Three brackets stand out from the side of a glass lifter's boom and carry a steel tray with a hose chain in it. Under two of them, hydraulic hoses are clamped as well. All three should be the same piece: 450 a year.

Measured out from the boom's side face:

- Tray: it lies on top, with a 3 mm floor, and reaches at most 159 out. Two M8 × 12 screws come down through it at 35 and 60.
- Hose clamps: two stacks hang below, each 38 along the bracket and 30 wide, with one M6 screw in the middle of each. The screws are at 73 and 113 and reach 8 mm into the bracket.
- Load: 80 N at rest, and a 500 N pull by hand near the tip.
- The boom moves outdoors, in rain and dust.

Since tray and clamps screw on from opposite faces, the bracket is a flat bar lying under the tray, with threads cut straight into it. Nuts would be out of reach between the hoses.

The thickness comes from the screws. The tray's go 12 − 3 = 9 mm deep, and one of them ends right over a clamp. In 12 mm plate it stays inside.

A hand's pull gives 500 N × 135 mm = 67.5 N m at the root. There the plate is 50 wide: 67,500 / (50 × 12² / 6) = 56 MPa, easy for S355. Towards the tip it narrows to 40 mm, still wider than a clamp.

It is 145 mm long, so the outer clamp, which ends at 132, lies fully on it. The clamps' threads are 40 mm apart, which leaves 2 mm between the stacks.

Cut by laser, tapped, and welded to the boom by its wide end.

The part in CadQuery (millimetres):

```python
"""Tray arm."""

import math
import cadquery as cq

sin, cos = (lambda a, f=f: f(math.radians(a)) for f in (math.sin, math.cos))
PLATE = 12
TRAY_ARM_L = 145
TRAY_ARM_HOLES = (35, 60)
HOSE_CLAMPS = (113, 73)


def polar(centre, radius, angle):
    return centre[0] + radius * cos(angle), centre[1] + radius * sin(angle)


# The sides run from the corners of the base tangent to the rounded end corners
right, left = (10, TRAY_ARM_L - 10), (-10, TRAY_ARM_L - 10)
run, rise = right[0] - 25, right[1]
normal = math.degrees(math.atan2(rise, run) - math.acos(-10 / math.hypot(run, rise)))
middle = (normal + 90) / 2

arm = (
    cq.Workplane("XY")
    .moveTo(-25, 0)
    .lineTo(25, 0)
    .lineTo(*polar(right, 10, normal))
    .threePointArc(polar(right, 10, middle), (10, TRAY_ARM_L))
    .lineTo(-10, TRAY_ARM_L)
    .threePointArc(polar(left, 10, 180 - middle), polar(left, 10, 180 - normal))
    .close()
    .extrude(PLATE)
)
arm = (
    arm.faces(">Z")
    .workplane(origin=(0, 0, PLATE))
    .pushPoints([(0, y) for y in TRAY_ARM_HOLES])
    .hole(8)
    .faces(">Z")
    .workplane(origin=(0, 0, PLATE))
    .pushPoints([(0, y) for y in HOSE_CLAMPS])
    .hole(6)
)

result = arm
```
